Operators start, stop and charge a warehouse robot at one end, through a recess. This part closes the recess and carries controls and charging contacts. 300 a year.

x from the centre line, to the right seen from outside; y outward from the robot's centre, z from the floor.
- Recess: x ±161, z 35 to 159; its surround's inner face is at y 670. Behind the surround there is room up to z 170, and the part goes in from above.
- Supports: four M4 spacers ending at y 604, x ±152, z 56 and 146.
- Five 22 mm controls at z 123. The stop button stands 33 mm proud and must stay inside y 675. Controls need 24 mm behind.
- Contact block, 292 x 60 mm, centred at x 0, z 66. M4 screws from the front at (−131, 44), (−23, 88), (23, 44), (131, 88).
- Behind the block, screw heads at x ±55 and cable lugs at x ±99, z 66 to 90, need free space.
- A 12 mm sensor passes through at x 0, z 66.

One 2 mm S355 sheet with a single fold does both jobs: the upright face carries the fittings, and the roof closes the recess above them. It is laser-cut, so all holes keep their places without a tool. The face's front is at y 606, which puts the stop button's top at 639, well inside the outline. The roof runs out to y 669, just behind the surround.

The stop button sits alone at x 127, 63 mm from its neighbour, so a hand finds it. Key switch, selectors and reset use the same 22.3 mm hole at x −123, −12, 26 and 64.

Two windows of 74 x 42 mm clear the contact block's screw heads and lugs, while the sheet round them still backs the block. Its four screws go into clinch nuts, because 2 mm is too thin for a good M4 thread and nobody can hold a loose nut behind the panel. They must be the hardened stainless kind, for sheet up to HRB 90, and the sheet must be ordered as S355MC: that has at most 550 MPa, about HRB 85, and plain steel clinch nuts are made for HRB 80 at most. Ordinary S355 this thin may have up to 680 MPa, over HRB 90, which is too hard for either kind. The width of 321 mm leaves 0.5 mm at each side.

The part in build123d (millimetres):

```python
"""Service panel. x and z are the brief's; outward is -y here, so the face's front lies at y = -606."""

from functools import cache
from build123d import *

HALF_LENGTH, HALF_WIDTH, CORNER_R = 675, 315, 93
CORNER_X, CORNER_Y = HALF_WIDTH - CORNER_R, HALF_LENGTH - CORNER_R
COVER_T, COVER_X = 2, 312
COVER_R = COVER_X - CORNER_X
SEAM = 0.5
NICHE_HALF = 161
NICHE_TOP = 159
PANEL_Y = 606
PANEL_FOOT = 35.5
PANEL_SCREWS = [(s * 152, z) for s in (-1, 1) for z in (56, 146)]
BUTTON_HOLE = 22.3
BUTTON_Z = 123
BUTTON_PITCH = 38
STOP_X, KEY_X, RESET_X = 127, -123, 26
MODE_X, BRAKE_X = RESET_X - BUTTON_PITCH, RESET_X + BUTTON_PITCH
CONTACT_X, CONTACT_Z = 77, 66
COPPER_SIZE = (86, 34)
COPPER_R = 4
HOUSING_SCREWS = [(-54, -22), (54, 22)]
CLEAR = {3: 3.4, 4: 4.5, 5: 5.5, 6: 6.6, 8: 9, 10: 11}
CLINCH = {4: (5.4, 7.9, 2), 6: (8.7, 11, 4)}  # self-clinching nuts: hole, body and its height
UNDER_FACE = (Align.CENTER, Align.CENTER, Align.MAX)


def holes(plane, spots, d, depth):
    """Holes that go in from a face, against its normal."""
    with Locations([plane.location * Pos(*spot) for spot in spots]):
        Cylinder(d / 2, depth, align=UNDER_FACE, mode=Mode.SUBTRACT)


def outline(plane, points, radius=0):
    """A polygon; a third number on a point is that corner's own radius."""
    with BuildSketch() as sketch:
        area = sum(a[0] * b[1] - a[1] * b[0] for a, b in zip(points, [*points[1:], points[0]]))
        Polygon(*[p[:2] for p in (points if area > 0 else points[::-1])], align=None)
        for p in points:
            if r := (p[2] if len(p) > 2 else radius):
                fillet(sketch.vertices().sort_by_distance((*p[:2], 0))[0], r)
    return plane * sketch.sketch


def windows(plane, spots, size, radius):
    with BuildSketch(plane) as sketch:
        with Locations(*spots):
            RectangleRounded(*size, radius)
    return sketch.sketch


def folded(plane, path, t, r):
    """Section of a folded sheet. path is its outer face, in steps that all turn left; r is the inner radius."""
    ways = [(Vector(*b) - Vector(*a)).normalized() for a, b in zip(path, path[1:])]
    lefts = [Vector(-w.Y, w.X) for w in ways]
    inner = [Vector(*p) + n * t for p, n in zip(path, [lefts[0], *((a + b) / (1 + a.dot(b)) for a, b in zip(lefts, lefts[1:])), lefts[-1]])]
    radii = lambda radius: [0, *[radius] * (len(path) - 2), 0]
    return outline(plane, [*((*p, q) for p, q in zip(path, radii(r + t))), *[(p.X, p.Y, q) for p, q in zip(inner, radii(r))][::-1]])


shifted = lambda spots, by: [(x + by[0], y + by[1]) for x, y in spots]
PANEL_FACE = Plane.XZ.offset(PANEL_Y)


def panel_blank():
    roof, front = NICHE_TOP + COVER_T, -CORNER_Y - COVER_R + COVER_T + 1
    extrude(folded(Plane.YZ, [(COVER_T - PANEL_Y, PANEL_FOOT), (COVER_T - PANEL_Y, roof), (front, roof)], COVER_T, COVER_T), NICHE_HALF - SEAM, both=True)
    holes(PANEL_FACE, PANEL_SCREWS, CLEAR[4], COVER_T)
    holes(PANEL_FACE, [(STOP_X, BUTTON_Z)], BUTTON_HOLE, COVER_T)


CONTACT_SCREWS = [spot for side in (-1, 1) for spot in shifted(HOUSING_SCREWS, (side * CONTACT_X, 0))]


@cache
def make_service_panel():
    with BuildPart() as panel:
        panel_blank()
        holes(PANEL_FACE, [(x, BUTTON_Z) for x in (KEY_X, MODE_X, RESET_X, BRAKE_X)], BUTTON_HOLE, COVER_T)
        extrude(windows(PANEL_FACE, [(side * CONTACT_X, CONTACT_Z + 7) for side in (-1, 1)], (COPPER_SIZE[0] - 12, 42), COPPER_R), -COVER_T, mode=Mode.SUBTRACT)
        holes(PANEL_FACE, shifted(CONTACT_SCREWS, (0, CONTACT_Z)), CLINCH[4][0], COVER_T)
        holes(PANEL_FACE, [(0, CONTACT_Z)], 12.5, COVER_T)
    return panel.part


result = make_service_panel()
```
